- Left half of the cage round a drone's nose camera. It joins floor plate to top plate and takes nose impacts.
- Datum: the camera's tilt axis, where it crosses the hoop's inner face, 9.5 mm left of the centre line.
- Floor plate, 2.5 mm thick: top face 19 mm below. M3 x 6 screws from below at 0 and 10.5 mm aft, 4.5 mm outward.
- Top plate, 2 mm thick: underside 15.5 mm above, front edge 1 mm ahead. M3 x 6 screw from above, 3 mm aft, 4 mm outward.
- A 2 mm camera plate lies flush with the inner face, on M2 screws at 12.4 aft, 7.4 below and 5 aft, 16.2 below.
- Cross bar to the other half: M3 screw at 8.5 ahead, 13 below.
- The lens sweeps a 15.4 mm radius and must not touch a flat wall. The camera's side screw needs key access.
- Load: 70 N on the nose. 2,000 a year.

The lens sweeps 15.4 mm, so the hoop's front reaches almost 19 mm ahead of the axis. It is milled from 7075-T6 plate, 7 mm thick, and anodised. A large window saves mass and lets a key reach the camera screw.

That leaves a front rib 7 mm wide and 1.9 mm deep at its thinnest. With 70 N in the middle of its 22 mm span, the moment is at most 70 x 22 / 4 = 385 N mm. On 7 x 1.9² / 6 = 4.2 mm³, or about 4 after the edge chamfers, that is some 95 MPa, far below this alloy's yield.

A recess 2 mm deep on the inner face takes the camera plate flush and leaves 5 mm of metal behind it. The foot rail is 5 mm high and tapped through; the screws engage 3.5 mm.

At the top, a step lets the top plate lie flush with the hoop. The cutter's 1.3 mm corner radius ends 0.2 mm ahead of the plate's edge, so the plate seats flat.

The part in build123d (millimetres):

```python
"""Left hoop, lying flat: x and y are the aircraft's y (aft) and z (up), and z points outward. The camera's tilt axis crosses the inner face at (-76, 25, 0)."""

import math
from build123d import *

FLOOR_T = 2.5
TOP_T = 2
ARM_T = 8
STANDOFF_H = 24
M3_HEAD = 3
M3_WASHER = 0.5
M3_CLEAR = 3.2
BOTTOM_Z = M3_HEAD + M3_WASHER
ARM_Z = BOTTOM_Z + FLOOR_T
ARM_TOP = ARM_Z + ARM_T
DECK_Z = ARM_TOP + FLOOR_T
TOP_Z = DECK_Z + STANDOFF_H
HOOP_SCREW = (13.5, -73)
NOSE_EAR_Y = -77
CAMERA_W = 19
HOOP_W = 7
HOOP_EDGE = 0.5
CHEEK_T = 2
STEP_R, EAR_PLAY = 1.3, 0.2
STEP_Y = NOSE_EAR_Y - EAR_PLAY - STEP_R  # the cutter's radius at the hoop's step ends ahead of the top plate
HOOP_OUTLINE = [(-58, ARM_Z, 1), (-58, 16.8, 2), (-67, 23.2, 4), (-70, 31, 8), (-68.8, TOP_Z, 1), (STEP_Y, TOP_Z, STEP_R), (STEP_Y, TOP_Z + TOP_T, 0.55),
                (-89, 41.5, 15), (-97.3, 22, 17), (-85.5, ARM_Z, 6)]  # y, z, radius
HOOP_WINDOW = [(-62, 11, 1.5), (-78.5, 11, 1.5), (-81.5, 16.5, 3), (-90.3, 16.5, 2), (-93.8, 23, 8), (-87, 38, 11), (-77, 38, 2), (-75.5, 30, 8), (-70.9, 20.7, 4), (-62, 14, 2)]
REBATE_Y, REBATE_Z = -80, 29.5  # the camera plate's seat
CHEEK_SCREWS = [(-63.6, 17.6), (-71, 8.8)]
HOOP_FEET, HOOP_FOOT_X, HOOP_TAP = (-65.5, -76), 14, 6
BAR_Y, BAR_Z, BAR_SINK_D, BAR_SINK = -84.5, 12, 6, 1
ON_FLOOR = (Align.CENTER, Align.CENTER, Align.MIN)


def rounded(corners):
    """A polygon of (x, y, radius) corners."""
    turn = sum(a[0] * b[1] - a[1] * b[0] for a, b in zip(corners, corners[1:] + corners[:1]))
    with BuildSketch() as shape:
        Polygon(*[c[:2] for c in corners[::1 if turn > 0 else -1]], align=None)
        for radius in sorted({c[2] for c in corners} - {0}):
            fillet([v for v in shape.vertices() if any(r == radius and math.dist((x, y), (v.X, v.Y)) < 1e-4 for x, y, r in corners)], radius)
    return shape.sketch


def hoop_blank(side):
    """A hoop lying flat: x and y are the aircraft's y and z, the inner face is z = 0, the outer face lies toward side."""
    with BuildPart() as body:
        with BuildSketch():
            add(rounded(HOOP_OUTLINE))
            add(rounded(HOOP_WINDOW), mode=Mode.SUBTRACT)
        extrude(amount=side * HOOP_W)
    return body.part


side = 1

outer = Plane.XY.offset(side * HOOP_W)
with BuildPart() as body:
    add(hoop_blank(side))
    chamfer(body.faces().sort_by(Axis.Z)[-1 if side > 0 else 0].edges(), HOOP_EDGE)
    extrude(rounded([(REBATE_Y, 0, 0), (0, 0, 0), (0, REBATE_Z, 0), (REBATE_Y, REBATE_Z, 0)]), side * CHEEK_T, mode=Mode.SUBTRACT)
    with Locations(*CHEEK_SCREWS):
        Hole(2 / 2)
    with Locations((BAR_Y, BAR_Z)):
        Hole(M3_CLEAR / 2)
    with Locations(outer), Locations((BAR_Y, BAR_Z)):
        Cylinder(BAR_SINK_D / 2, 2 * BAR_SINK, mode=Mode.SUBTRACT)
    with Locations(Plane((HOOP_SCREW[1], TOP_Z, side * (HOOP_SCREW[0] - CAMERA_W / 2)), z_dir=(0, -1, 0))):
        Cylinder(3 / 2, HOOP_TAP, align=ON_FLOOR, mode=Mode.SUBTRACT)
        Cylinder(2.5 / 2, HOOP_TAP + 1.5, align=ON_FLOOR, mode=Mode.SUBTRACT)
    with Locations(*[Plane((y, ARM_Z, side * (HOOP_FOOT_X - CAMERA_W / 2)), z_dir=(0, 1, 0)) for y in HOOP_FEET]):
        Cylinder(3 / 2, HOOP_TAP, align=ON_FLOOR, mode=Mode.SUBTRACT)

result = body.part
```
